This cover encloses the electronics under a small walking robot, and must come off without disturbing any wiring, because everything inside hangs from the lid. Measured from the centre of its outer underside, the lid's top lies at 20 mm. The lid is 78.2 × 43.2 mm with 9.1 mm corners, and its two 3.2 mm pillars end at x = ±37, z = 2.4, each with a pilot for an M1.6 screw (head 3 × 1 mm). In the +y side, a 7.5 × 2.5 mm USB socket is centred at x = 8, z = 8.45. A 2 × 2 mm switch knob with 2 mm of throw is centred at x = −7, z = 7.35, and stands out past y = 22.5. Above the knob a tongue of the lid, 5 mm wide, hangs in line with this cover's wall, down to z = 8.85. At its height the legs swing to within 46 mm of the middle lengthwise. It carries only itself, indoors, and should weigh under 8 g. Five are needed a year.

Nothing rests on this cover, so weight decides it. Walls of 0.7 mm and a 0.6 mm floor come to about 5.2 cm³, or 6 g of resin. Five a year pay for no mould, so it is resin-printed, with the opening away from the platform.

The outside is 80 × 45 × 20 mm with 10 mm corners, which leaves the lid 0.2 mm all round and stays clear of the legs. Two 5 mm seats meet the pillars 2.4 mm above the underside. Their counterbores are 1.2 mm deep, so the 1 mm screw heads sit below the surface.

The USB window is 0.3 mm larger than the socket on every side. The knob already stands out when the cover goes on, so a closed window would block it. Its opening is therefore a slot, 5.4 mm wide, that runs up to the rim. The lid's tongue fills it above the knob, with 0.2 mm of play on either side.

The model, in build123d:

```python
"""Box. Only a cover: the board, the cell and the leads stay on the lid."""

from build123d import *

PLAY = 0.2                          # between printed faces that slide
LEAD_IN = 0.3
CASE_HEAD = (3, 1)
M16_CLEAR = 1.8
BOX_L, BOX_W, BOX_H, BOX_R, BOX_Z = 80, 45, 20, 10, 55
LID_Z = BOX_Z + BOX_H
WALL = 0.7
FLOOR_T = 0.6
PILLAR_X = 37
PILLAR_SEAT = 2.4
HEAD_SINK = 1.2
BOARD_T = 0.8
BOARD_DROP = 9.5
ON_BOARD = Location((0, 0, LID_Z - BOARD_DROP - BOARD_T), (0, 180, 0))
USB_AT = (-8, 19)
USB = (7.5, 5, 2.5)
SWITCH_AT, SWITCH, KNOB, SWITCH_THROW = (7, 18.8), (8.6, 4.4, 4.7), (2, 4, 2), 2
KNOB_AT, KNOB_SLOT = (ON_BOARD * Pos(*SWITCH_AT, SWITCH[2] / 2)).position, (KNOB[0] + SWITCH_THROW + 1.4, KNOB[2] + 1)
LOW = (Align.CENTER, Align.CENTER, Align.MIN)

with BuildPart() as box:
    with BuildSketch():
        RectangleRounded(BOX_L, BOX_W, BOX_R)
    extrude(amount=BOX_H)
    chamfer(box.edges().group_by(Axis.Z)[0], LEAD_IN)
    fillet(box.edges().group_by(Axis.Z)[-1], PLAY)
    with BuildSketch(Plane.XY.offset(FLOOR_T)):
        RectangleRounded(BOX_L - 2 * WALL, BOX_W - 2 * WALL, BOX_R - WALL)
    extrude(amount=BOX_H, mode=Mode.SUBTRACT)
    chamfer(box.faces().sort_by(Axis.Z)[-1].inner_wires()[0].edges(), PLAY)
    # Seats for the lid's pillars, with sunk screws
    with GridLocations(2 * PILLAR_X, 0, 2, 1):
        Cylinder(CASE_HEAD[0] / 2 + LEAD_IN + WALL, PILLAR_SEAT, align=LOW)
        Cylinder(M16_CLEAR / 2, PILLAR_SEAT, align=LOW, mode=Mode.SUBTRACT)
        Cylinder(CASE_HEAD[0] / 2 + LEAD_IN, HEAD_SINK, align=LOW, mode=Mode.SUBTRACT)
    # In the +Y wall, a window for the USB micro-B plug, and a slot from the rim down to the switch's knob
    usb = (ON_BOARD * Pos(*USB_AT, USB[2] / 2)).position
    with BuildSketch(Plane.XZ.offset(-BOX_W / 2)):
        with Locations((usb.X, usb.Z - BOX_Z)):
            RectangleRounded(USB[0] + 2 * LEAD_IN, USB[2] + 2 * LEAD_IN, LEAD_IN)
        with Locations((KNOB_AT.X, KNOB_AT.Z - KNOB_SLOT[1] / 2 - BOX_Z)):
            RectangleRounded(KNOB_SLOT[0], BOX_H, 0.5, align=(Align.CENTER, Align.MIN))
    extrude(amount=WALL, mode=Mode.SUBTRACT)

result = box.part
```
